Closing the fan end of a finned iron motor frame, this part centres the rotor's upper bearing to suit a 0.3 mm air gap and carries 180 N from it. Taking the frame's end face as datum, upwards positive: the frame has a 121 mm H7 bore and three 13.8 mm wide ribs out to 76.4 mm radius at 49.5, 169.5 and 289.5°; the bearing, 35 mm outside, lies from -7 to +4 mm with a 1.7 mm wave washer on top; coil heads of 108 mm diameter reach -9 mm; M5 tie bolts pass at 71 mm radius, 59, 179 and 299°. A 14 mm shaft goes through to a fan at +26 mm, a V-ring wants a smooth face at +15 mm, and a sheet cover of 152 mm bore, its mouth at +3 mm, needs three radial M5 threads at +10 mm and an air slot under 8 mm wide; 3,000 a year.

Concentricity decides this part: the spigot and the bearing seat are turned in one chucking, so they share an axis. Grey iron, sand cast, gives a stiff shield from a pattern alone.

A 6 mm plate joins a deep hub to the rim. The hub reaches 8 mm into the frame, 1 mm short of the coil heads' level, and houses the bearing, with its floor at 5.7 mm to set the wave washer's height. The hub's top is turned at 15 mm for the V-ring.

Three lugs, 36 mm wide, stand on the frame's ribs. Each takes a tie bolt and, 10° further round, a cover screw, so one lug does both jobs. A rib ties each lug to the hub. The lugs are turned to 151.7 mm and centre the cover. Between them the rim is only 137 mm across, which leaves a slot under 8 mm wide for the cooling air.

The model, in CadQuery:

```python
"""End shield."""

import cadquery as cq

STOCK, DRAFT = 2.5, 1.5  # sand castings: machining stock, and draft in degrees
PLAY = 0.05  # comes off the diameter of each spigot
EDGE = 0.4  # the break on cut edges that a hand meets
PITCH, CLEAR = {2.5: 0.45, 4: 0.7, 5: 0.8, 6: 1}, {4: 4.5, 5: 5.5, 6: 6.6}  # ISO 261 coarse threads, ISO 273 clearance holes
RUN_OUT = 3  # drilled beyond a blind thread
SEAT_H = 44
SPIGOT_H = 3
TIE_R, TIE_COUNT, TIE_ANGLE = 71, 3, 59
UPPER_BEARING = (15, 35, 11)
FRAME_L = 124
UPPER_BORE = 121
FRAME_TOP = SEAT_H + FRAME_L
SHIELD_D, SHIELD_T, SHIELD_HUB, SHIELD_HOLE, LUG_W, LUG_H = 137, 6, -8, 15, 36, 15  # the rim leaves an air slot under 8 wide (ISO 13857)
UPPER_SEAT, WAVE_H = FRAME_TOP - 7, 1.7  # the wave washer is 3.8 high when free, and presses with 60 N at this height
COVER_BORE = 152
COVER_SCREW_Z, COVER_SCREW_ANGLE, COVER_TAP = 178, TIE_ANGLE + 10, (5, 11)
LUG_R = COVER_BORE / 2 - 0.15
LUGS = 68, TIE_COUNT, TIE_ANGLE + 1


def outline(*corners):
    """A closed profile through corners (u, v) or (u, v, radius)."""
    points = [c[:2] for c in corners]
    profile = cq.Sketch().polygon(points + points[:1])
    for u, v, radius in (c for c in corners if len(c) == 3):
        profile = profile.reset().vertices(cq.selectors.NearestToPointSelector((u, v, 0))).fillet(radius)
    return profile.reset()


def turned(*corners):
    """A solid of revolution about Z, from its half section (r, z)."""
    return cq.Workplane("XZ").placeSketch(outline(*corners)).revolve(360, (0, 0, 0), (0, 1, 0))


def polar(body, count, angle):
    """Copies of a body, evenly spaced about Z."""
    return [body.rotate((0, 0, 0), (0, 0, 1), angle + i * 360 / count) for i in range(count)]


def tapped(d, depth):
    """A blind tapped hole, down from its mouth."""
    drilled = cq.Workplane("XY").circle((d - PITCH[d]) / 2).extrude(-(depth + RUN_OUT))
    return cq.Workplane("XY").circle(d / 2).extrude(-depth).union(drilled)


def shield_casting():
    low, high = SHIELD_HUB - STOCK, LUG_H + STOCK
    ring, rim = -SPIGOT_H - STOCK, SHIELD_D / 2
    lug_r, count, angle = LUGS

    # from the hub to a lug
    half = [(6, SHIELD_T - 1), (6, SHIELD_T - 0.1), (2.8, SHIELD_T + 0.1, 2.5), (2.5, LUG_H - 2, 2)]
    section = outline(*half, *[(-u, *rest) for u, *rest in half[::-1]])
    rib = cq.Workplane("YZ", origin=(20, 0, 0)).placeSketch(section).extrude(40)

    # each lug bridges from a rib to the frame's rim, and takes a tie bolt and a cover screw
    lug = cq.Sketch().rect(21, LUG_W).vertices().fillet(4).reset()
    for height in (high, -STOCK):
        rib = rib.union(cq.Workplane("XY", origin=(lug_r, 0, 0)).placeSketch(lug).extrude(height, taper=DRAFT))

    casting = turned((0, low), (23.5, low), (24, 0, 3), (54, 0, 2), (54.5, ring), (rim - 0.2, ring), (rim, 0), (rim - 0.3, SHIELD_T, 2),
                     (24, SHIELD_T, 2.5), (23.5, high, 2), (0, high))
    for body in polar(rib, count, angle):
        casting = casting.union(body)
    return casting


bore, floor = UPPER_BEARING[1] / 2, UPPER_SEAT + UPPER_BEARING[2] + WAVE_H - FRAME_TOP
spigot, lug = (UPPER_BORE - PLAY) / 2, LUG_R
low = SHIELD_HUB

shield = shield_casting().intersect(
    turned((SHIELD_HOLE / 2, floor), (bore, floor), (bore, low + 0.5), (bore + 0.5, low), (40, low), (40, -SPIGOT_H), (spigot - 0.5, -SPIGOT_H),
           (spigot, 0.5 - SPIGOT_H), (spigot, 0), (lug, 0), (lug, LUG_H - 1), (lug - 1, LUG_H), (SHIELD_HOLE / 2, LUG_H))
)


def on_seat_rim(edge):
    """Whether an edge bounds the outside of the seat, at z = 0."""
    box = edge.BoundingBox()
    return box.zmin > -0.1 and box.zmax < 0.1 and edge.startPoint().Length > spigot + 1


shield = shield.edges().filter(on_seat_rim).chamfer(EDGE)
shield = shield.cut(
    cq.Workplane("XY").polarArray(TIE_R, TIE_ANGLE, 360, TIE_COUNT).circle(CLEAR[5] / 2).extrude(2 * LUG_H, both=True)
)
screw = tapped(*COVER_TAP).rotate((0, 0, 0), (0, 1, 0), 90).translate((lug, 0, COVER_SCREW_Z - FRAME_TOP))
for hole in polar(screw, TIE_COUNT, COVER_SCREW_ANGLE):
    shield = shield.cut(hole)

result = shield
```
